Upper half of the case for a small camera under a toy quadcopter. Datum: floor under the craft's centre, y aft, z up, mm.
- Seats against the battery door at z 22; screws come up at (0, -10) and (0, 9).
- Meets the lower half at z 15. Shared outline: 28 x 28 box centred on the datum, 21.4 wide forward to y -19.5, about 23.6 wide to y -27, then a head 10.6 wide to y -30.5, with a ring about 7 across round the lens, out to y -31.5.
- The lower half's screw tubes end at z 19.9; its 1.3 pegs stand 2.5 high at (10, 10) and (-10, -10).
- Camera board's top face at z 15; lens 3 across, on the nose at z 15.
- A microSD card leaves toward -x, 11 wide about y -0.3, z 15.3 to 16.3. The lead leaves aft at x -6.5.
- No slides in the mould; 100,000 a year.

Both the card and the lead leave just above the split. I cut their openings as notches in this half's rim, so they draw with the mould and need no slides. The card's notch is 12 mm wide and 1.7 mm high. The lens hole is shared, half in each rim.

The half is ABS with 1 mm walls and 1.5 degrees of draft, parted at the rim. At each screw a short boss comes down from the roof to z 19.9 and meets the lower half's tube. The screws then clamp boss on tube against the door, and the thin walls aren't squeezed.

A single rib, 14 mm long, stops 0.1 mm above the camera board and keeps it down. Two posts with 1.5 mm holes take the pegs and line up the halves.

CAD program (build123d, mm):

```python
"""Camera top."""

import math
from build123d import *

CASE_WALL = 1
CLEAR = 2
BOSS_D = 3.8
HEAD_ROOM = 3.5
CAMERA_SPLIT, CAMERA_TOP, CAMERA_NOSE, CAMERA_EYE = 15, 22, -30.5, 3.2
CAMERA_CHEEK, CHEEK_X, BARREL_D, BARREL_Y, CAMERA_LEAD_X = (4.2, -27, -19.5, 1.5, 12, 19.2), 9.7, 5.6, -23.9, -6.5
CAMERA_BLOCKS = [(10.6, CAMERA_NOSE, -19, 1.2, 10.6, 20.2), (21.4, -24.4, -8, 2, 12.4, CAMERA_TOP - 0.6), (28, -14, 14, 2.5, 11.4, CAMERA_TOP)]
CAMERA_SCREWS, CAMERA_SEAT, CAMERA_WALL = [(0, -10), (0, 9)], 18.9, {1: CASE_WALL, -1: 1.2}  # the bottom half takes the knocks
CAMERA_PEGS, CARD, CARD_AT = [(10, 10), (-10, -10)], (15, 11, 1), (-8, -0.3, CAMERA_SPLIT + 0.3)  # microSD


def lean(degrees, height):
    return abs(height) * math.tan(math.radians(degrees))


def post(spots, d, root, tip, draft=0.8, mode=Mode.ADD):
    """Round posts, or holes, that are d across at the tip and widen toward the root."""
    wide = d / 2 + lean(draft, tip - root)
    with Locations(*[(x, y, (root + tip) / 2) for x, y in spots]):
        if draft:
            Cone(*((wide, d / 2) if tip > root else (d / 2, wide)), abs(tip - root), mode=mode)
        else:
            Cylinder(d / 2, abs(tip - root), mode=mode)


def bore(spots, d, mouth, end, lead=0.0):
    """Straight holes, with a lead-in at the mouth."""
    post(spots, d, mouth, end, 0, Mode.SUBTRACT)
    if lead:
        post(spots, d - 0.2, mouth, mouth + math.copysign(lead + 0.1, end - mouth), 45, Mode.SUBTRACT)


def peg(spots, d, root, tip, lead=0.3):
    """Straight pegs with a chamfered tip."""
    shoulder = tip - math.copysign(lead, tip - root)
    post(spots, d, root, shoulder, 0)
    post(spots, d - 2 * lead, shoulder, tip, 45)


def outline(at, size, z, r=0.0, turn=0.0):
    """A rectangle at height z, with round corners, or round ends if r is half its width."""
    with BuildSketch(Plane.XY.offset(z)) as sketch:
        with Locations(at):
            if r > min(size) / 2 - 0.001:
                SlotOverall(max(size), min(size), rotation=turn + 90 * (size[1] > size[0]))
            elif r > 0:
                RectangleRounded(*size, r, rotation=turn)
            else:
                Rectangle(*size, rotation=turn)
    return sketch.sketch


def block(at, size, root, tip, draft=0.8, r=0.0, turn=0.0, mode=Mode.ADD):
    """A rib, pad or pocket that has this size at the tip and widens toward the root."""
    more = lean(draft, tip - root)
    foot = outline(at, (size[0] + 2 * more, size[1] + 2 * more), root, r and r + more, turn)
    upright = extrude(foot, abs(tip - root), taper=draft, mode=Mode.PRIVATE)
    add(upright if tip > root else upright.mirror(Plane.XY.offset(root)), mode=mode)


def mirrored(x, y):
    return [(x, y), (-x, y)]


def camera_body(side, inset):
    """Half of the camera's case, above or below its split: head, neck and box, and the barrel between two cheeks on which the head sits."""
    with BuildPart() as body:
        for x, (width, start, end, r, bottom, top) in [*[(0, row) for row in CAMERA_BLOCKS], (CHEEK_X, CAMERA_CHEEK), (-CHEEK_X, CAMERA_CHEEK)]:
            tip = (top if side > 0 else bottom) - side * inset
            less = inset + lean(1.5, tip - CAMERA_SPLIT)
            with BuildPart(mode=Mode.PRIVATE) as lump:
                block((x, (start + end) / 2), (width - 2 * less, end - start - 2 * less), CAMERA_SPLIT, tip, 1.5, max(r - less, 0.2))
                if not inset:
                    fillet(lump.faces().sort_by(Axis.Z)[-(side > 0)].edges(), 0.6)
            add(lump.part)
        with Locations((0, BARREL_Y, CAMERA_SPLIT)):
            Cylinder(BARREL_D / 2 - inset, 2 * CHEEK_X, rotation=(0, 90, 0))
    return body.part


def camera_face():
    return Plane.XZ.shift_origin((0, 0, CAMERA_SPLIT)).offset(-CAMERA_NOSE)


def camera_notches(side):
    """The lens's hole, and in the top half the notches for the card and the lead."""
    with BuildPart() as notches:
        with BuildSketch(camera_face()):
            Circle(CAMERA_EYE / 2)
        extrude(amount=2, both=True)
        if side > 0:
            block((-CAMERA_BLOCKS[-1][0] / 2, CARD_AT[1]), (4, CARD[1] + 1), CAMERA_SPLIT, CARD_AT[2] + CARD[2] + 0.4, 3)
            block((CAMERA_LEAD_X, CAMERA_BLOCKS[-1][2]), (3.4, 4), CAMERA_SPLIT, CAMERA_SPLIT + 1.6, 3)
    return notches.part


side = 1

split_at, keep = Plane.XY.offset(CAMERA_SPLIT), Keep.TOP if side > 0 else Keep.BOTTOM
with BuildPart() as case:
    add(camera_body(side, 0))
    with BuildSketch(camera_face().offset(-0.5)):
        Circle(3.7)
    extrude(amount=1.5, taper=10)
    split(bisect_by=split_at, keep=keep)
    add(camera_body(side, CAMERA_WALL[side]), mode=Mode.SUBTRACT)
    add(camera_notches(side), mode=Mode.SUBTRACT)
    if side > 0:
        post(CAMERA_SCREWS, BOSS_D, CAMERA_TOP - 0.5, CAMERA_SEAT + 1)
        post(CAMERA_PEGS, 3.4, CAMERA_TOP - 0.5, CAMERA_SPLIT)
        bore(CAMERA_PEGS, 1.5, CAMERA_SPLIT, CAMERA_SPLIT + 4, 0.3)
        block((7, 0), (CASE_WALL, 14), CAMERA_TOP - 0.5, CAMERA_SPLIT + 0.1)
    else:
        floor = CAMERA_BLOCKS[-1][4]
        post(CAMERA_SCREWS, HEAD_ROOM + 2 * CASE_WALL, floor + 0.5, CAMERA_SEAT + 1)
        post(CAMERA_SCREWS, HEAD_ROOM, floor, CAMERA_SEAT, mode=Mode.SUBTRACT)
        post(CAMERA_PEGS, 3.4, floor + 0.5, CAMERA_SPLIT)
        peg(CAMERA_PEGS, 1.3, CAMERA_SPLIT, CAMERA_SPLIT + 2.5)
        for x, y in mirrored(7, 0):
            block((x, y), (CASE_WALL, 14), floor + 0.5, CAMERA_SPLIT - 0.8)
    bore(CAMERA_SCREWS, CLEAR, CAMERA_SEAT, CAMERA_TOP)

result = case.part
```
